One shaft carries everything that turns in a 400 W servo motor. Positions are in mm behind the mounting face; minus is ahead.

- Coupling: 14 h6 from −30 to −8, stopping on a shoulder; key 5 × 5 × 20 centred at −18.5; M4 end thread, 15 deep.
- Lip seal for 15 mm: −6.5 to 0.5.
- Fixed bearing 6202 (15 bore): 1.8 to 12.8, with a 15 × 1 circlip ahead of it.
- Rotor core: 17 mm bore, 18.5 to 53.5, pressed on from the rear; a tongue 2.9 wide reaches in to radius 7.5.
- Floating bearing 6001 (12 bore): 57 to 65.
- Encoder hub: 8 H6 bore from 73.7, with a shim of about 0.5 between the shaft's end and the hub's floor at 79.0; M3 screw. A dog with its flat 4.5 from the axis lies just ahead of the hub.

Loads: 245 N radial at the outer end, 98 N thrust, 3.8 N m, 4500 rpm. We build 20,000 a year.

Every seat must run true to the others, so the shaft is one piece of C45: turned from both ends, knurled under the core, milled, induction hardened under the seal and ground between centres.

Diameters fall away from a 19.5 mm collar, so each piece goes on from its own end. The collar stops the front bearing on one side and the core on the other. The bearing seats are 0.01 mm over nominal and the core seat is 17.06 mm over its knurl, all press fits. The program draws the knurl as a plain cylinder, but a smooth seat of that size would stretch the core past yield. The 15 mm seat continues under the seal and ends in a square shoulder at −8 for the coupling.

Bending peaks at the front bearing: 245 × 37.3 = 9,140 N mm on 15 mm gives 28 MPa. The circlip groove sees about the same, which leaves ample room for notch effects.

A 3 mm keyway takes the core's tongue and runs out over the rear collar, so the core can slide on. At the rear, an 8 mm tail centres the encoder, and a flat 4.45 mm from the axis leaves its dog 0.05 mm of play. Reliefs beside the shoulders let the grinding wheel run out.

CAD program (FreeCAD, mm):

```python
"""Shaft."""

import math
import FreeCAD as App
import Part
from FreeCAD import Vector

LEAD_IN = 0.4  # chamfer of spigots and seats
FRONT_BEARING, FRONT_BEARING_Z = (15, 35, 11), 1.8  # 6202, the fixed bearing
SHEET = 0.5
SHEETS = 64
STACK_Z, STACK_L = 20, SHEET * SHEETS
SHAFT_D, SHAFT_OUT = 14, 30  # 14 h6
KEY_W, KEY_L, KEYWAY_DEPTH, KEY_Z, KEY_PRESS = 5, 20, 3, -18.5, 0.02  # DIN 6885 A in a P9 keyway
END_THREAD, END_THREAD_L = 4, 15
SHOULDER_Z, SHOULDER_BREAK = -8, 0.1  # the coupling stops on this square shoulder, 1.5 clear of the seal; the seal goes over it on a fitting sleeve
SHAFT_CLIP_GROOVE = 14.3
SHAFT_CLIP_SLOT = 1.1
BEARING_PRESS = 0.01  # m5, which asks for bearings of clearance C3
COLLAR_D, CORE_SEAT_D, CORE_PRESS, REAR_COLLAR_D, NECK_D = 19.5, 17, 0.06, 16, 11
REAR_BEARING, REAR_BEARING_Z = (12, 28, 8), 57  # 6001, floating
TAIL_D, TAIL_Z, TAIL_END_Z, TAIL_THREAD, TAIL_THREAD_L = 8, 73, 78.5, 3, 7.5
FLAT_AT, FLAT_L = 4.45, 2.2  # on the neck, for the encoder hub's dog
CORE_KEYWAY_W = 3
CORE_KEYWAY_AT = 7.3
RAMP_L, CENTRE_LIP, UNDERCUT, UNDERCUT_W = 1.2, 0.4, 0.25, 1  # lead-ins, centres and grinding reliefs
BALANCE_T = 1.5
SHAFT_END_D, TAIL_SEAT_D = SHAFT_D - 0.005, TAIL_D - 0.005  # h6 and g5, ground
FRONT_SEAT_D, REAR_SEAT_D = FRONT_BEARING[0] + BEARING_PRESS, REAR_BEARING[0] + BEARING_PRESS
COLLAR_Z, NECK_Z = FRONT_BEARING_Z + FRONT_BEARING[2], REAR_BEARING_Z + REAR_BEARING[2] + 0.5
CORE_FROM_Z, CORE_TO_Z = STACK_Z - BALANCE_T, STACK_Z + STACK_L + BALANCE_T + 0.5
TAP_DRILL = {2.5: 2.05, 3: 2.5, 4: 3.3}
PITCH = {2.5: 0.45, 3: 0.5, 4: 0.7}


def slope(degrees):
    return math.tan(math.radians(degrees))


def half_section(*points):
    """The half section (radius, z) of a round body."""
    corners = [Vector(x, 0, z) for x, z in points]
    return Part.Face(Part.makePolygon(corners + corners[:1]))


def shaft_profile():
    """Corners (diameter, z) from the output end to the encoder's."""
    end, front, core, rear, tail = SHAFT_END_D, FRONT_SEAT_D, CORE_SEAT_D + CORE_PRESS, REAR_SEAT_D, TAIL_SEAT_D
    clip, front_relief, rear_relief = FRONT_BEARING_Z - SHAFT_CLIP_SLOT, COLLAR_Z - UNDERCUT_W, REAR_BEARING_Z + UNDERCUT_W
    return [(end - 1, -SHAFT_OUT), (end, 0.5 - SHAFT_OUT), (end, SHOULDER_Z - UNDERCUT_W), (end - 2 * UNDERCUT, SHOULDER_Z - UNDERCUT_W), (end - 2 * UNDERCUT, SHOULDER_Z),
            (front - 2 * SHOULDER_BREAK, SHOULDER_Z), (front, SHOULDER_Z + LEAD_IN),
            (front, clip), (SHAFT_CLIP_GROOVE, clip), (SHAFT_CLIP_GROOVE, FRONT_BEARING_Z), (front, FRONT_BEARING_Z),
            (front, front_relief), (front - 2 * UNDERCUT, front_relief), (front - 2 * UNDERCUT, COLLAR_Z), (COLLAR_D, COLLAR_Z),
            (COLLAR_D, CORE_FROM_Z), (core, CORE_FROM_Z), (core, CORE_TO_Z), (REAR_COLLAR_D, CORE_TO_Z + RAMP_L),
            (REAR_COLLAR_D, REAR_BEARING_Z), (rear - 2 * UNDERCUT, REAR_BEARING_Z), (rear - 2 * UNDERCUT, rear_relief), (rear, rear_relief),
            (rear, NECK_Z), (NECK_D, NECK_Z + RAMP_L), (NECK_D, TAIL_Z), (tail, TAIL_Z), (tail, TAIL_END_Z - LEAD_IN), (tail - 2 * LEAD_IN, TAIL_END_Z)]


def tapped_end(thread, length, face, way):
    """Half section of a tapped hole in an end of the shaft, with its 60 degree centre and the drill's point."""
    r, core, drilled = thread / 2, TAP_DRILL[thread] / 2, length + 3 * PITCH[thread]
    points = [(0, 0), (r + CENTRE_LIP, 0), (r, CENTRE_LIP / slope(30)), (r, length), (core, length), (core, drilled), (0, drilled + core / slope(70))]
    return half_section(*[(x, face + way * z) for x, z in points])


def turned(section):
    """A half section revolved about the shaft's axis."""
    return section.revolve(Vector(0, 0, 0), Vector(0, 0, 1), 360)


def keyway(x, from_z, to_z, width):
    """Cutter of a round-ended keyway with its floor at x and its end centres at from_z and to_z."""
    r = width / 2
    a, b = Vector(x, -r, from_z), Vector(x, -r, to_z)
    c, d = Vector(x, r, to_z), Vector(x, r, from_z)
    outline = Part.Wire([
        Part.LineSegment(a, b).toShape(),
        Part.Arc(b, Vector(x, 0, to_z + r), c).toShape(),
        Part.LineSegment(c, d).toShape(),
        Part.Arc(d, Vector(x, 0, from_z - r), a).toShape(),
    ])
    return Part.Face(outline).extrude(Vector(KEY_W, 0, 0))


shaft = turned(half_section((0, -SHAFT_OUT), *[(d / 2, z) for d, z in shaft_profile()], (0, TAIL_END_Z)))
shaft = shaft.cut(turned(tapped_end(END_THREAD, END_THREAD_L, -SHAFT_OUT, 1)))
shaft = shaft.cut(turned(tapped_end(TAIL_THREAD, TAIL_THREAD_L, TAIL_END_Z, -1)))

key_w = KEY_W - KEY_PRESS
key_reach = (KEY_L - key_w) / 2
shaft = shaft.cut(keyway(SHAFT_D / 2 - KEYWAY_DEPTH, KEY_Z - key_reach, KEY_Z + key_reach, key_w))
shaft = shaft.cut(keyway(CORE_KEYWAY_AT, CORE_FROM_Z, REAR_BEARING_Z, CORE_KEYWAY_W))
shaft = shaft.cut(Part.makeBox(NECK_D, NECK_D, 2 * FLAT_L, Vector(FLAT_AT, -NECK_D / 2, TAIL_Z - FLAT_L)))

result = shaft.removeSplitter()
Part.show(result)
```
